A prosthetic thumb swings by hand on a 6 mm shaft, and this bracket carries the shaft under the hand's frame. Coordinates are y, z from the shaft's axis, seen along it. The frame's flat underside is at z 9, with screw holes for M3 at y 0 and 13, and the screws reach 5 mm below it. Two bronze bushes, 8 mm outside and 3 long, hold the shaft. Friction linings of 11.8 mm lie on both ends of the bracket, pressed with 540 N, and their outer faces are 11.5 mm apart with each lining 1 mm thick. An M4 x 9 ball plunger must act on the thumb's head at 8 mm radius, at (4, -6.9), and a 3 mm stop pin at 9 mm radius, at (6.4, 6.4). The joint holds 1.4 N m, and the thumb tips the shaft with up to 2 N m. 300 a year, inside a sealed palm.

The linings fix the thickness: 11.5 less 2 is 9.5 mm. I put a bush at each end, so their middles are 6.5 mm apart. 2 N m then load each with about 310 N, or 17 MPa on its 6 x 3 mm, which bronze bears easily.

Bush bore, plunger thread and pin hole all run along the shaft, so one profile with three holes does the work. It is milled from 7075, and both bush seats are reamed in one pass to stay in line. The profile reaches 6.5 mm beyond the axis on the outer side, which just backs the 11.8 mm linings. Its lower corners have a 3.5 mm radius.

Two M3 threads enter from the top. The one above the axis opens into the 8 mm bore between the bushes. Its screw ends level with the bore's wall, 1 mm from the shaft, so it gets its full 5 mm of thread without making the bracket taller.

The part in CadQuery (millimetres):

```python
"""Thumb bracket. The shaft runs along x at y -32, z -14: the brief's y 0, z 0."""

import math
import cadquery as cq

SWING_AXIS = (-32, -14)
SWING_BUSH_D = 8
BRACKET_X, BRACKET_R = (36.5, 46), 6.5
SWING_DETENT_R = 8
SWING_DETENT_AT = 120
SWING_STOP_R = 9
SWING_STOP_AT = 225
STOP_PIN_D = 3
BRACKET_SCREWS, BRACKET_TAP = [(sum(BRACKET_X) / 2, y) for y in (-32, -19)], 6.5
PLUNGER_D = 4
FLOOR_Z = (-5, -2)


def polar(radius, angle, about=(0, 0)):
    return about[0] + radius * math.cos(math.radians(angle)), about[1] + radius * math.sin(math.radians(angle))


SWING_PLUNGER, SWING_STOP = polar(-SWING_DETENT_R, SWING_DETENT_AT, SWING_AXIS), polar(-SWING_STOP_R, SWING_STOP_AT, SWING_AXIS)


def bracket_outline():
    (y, z), inner = SWING_AXIS, BRACKET_SCREWS[1][1] + 3.5
    return [(y - BRACKET_R, FLOOR_Z[0] - 3), (y - BRACKET_R, z - 4), (SWING_PLUNGER[0], SWING_PLUNGER[1] - 4.6), (inner, z + 1), (inner, FLOOR_Z[0]), (y - 4, FLOOR_Z[0])]


corners = bracket_outline()
lower, bottom = [cq.selectors.NearestToPointSelector((sum(BRACKET_X) / 2, y, z)) for y, z in corners[1:3]]

bracket = (
    cq.Workplane("YZ", origin=(BRACKET_X[0], 0, 0))
    .polyline(corners)
    .close()
    .extrude(BRACKET_X[1] - BRACKET_X[0])
    .edges(lower + bottom)
    .fillet(3.5)
)

for at, d in ((SWING_AXIS, SWING_BUSH_D), (SWING_PLUNGER, PLUNGER_D), (SWING_STOP, STOP_PIN_D)):
    bracket = bracket.pushPoints([at]).circle(d / 2).cutThruAll()

bracket = (
    bracket.copyWorkplane(cq.Workplane("XY", origin=(0, 0, FLOOR_Z[0])))
    .pushPoints(BRACKET_SCREWS)
    .hole(3, BRACKET_TAP)  # M3
    .pushPoints(BRACKET_SCREWS)
    .hole(2.5, BRACKET_TAP + 1)
)

result = bracket
```
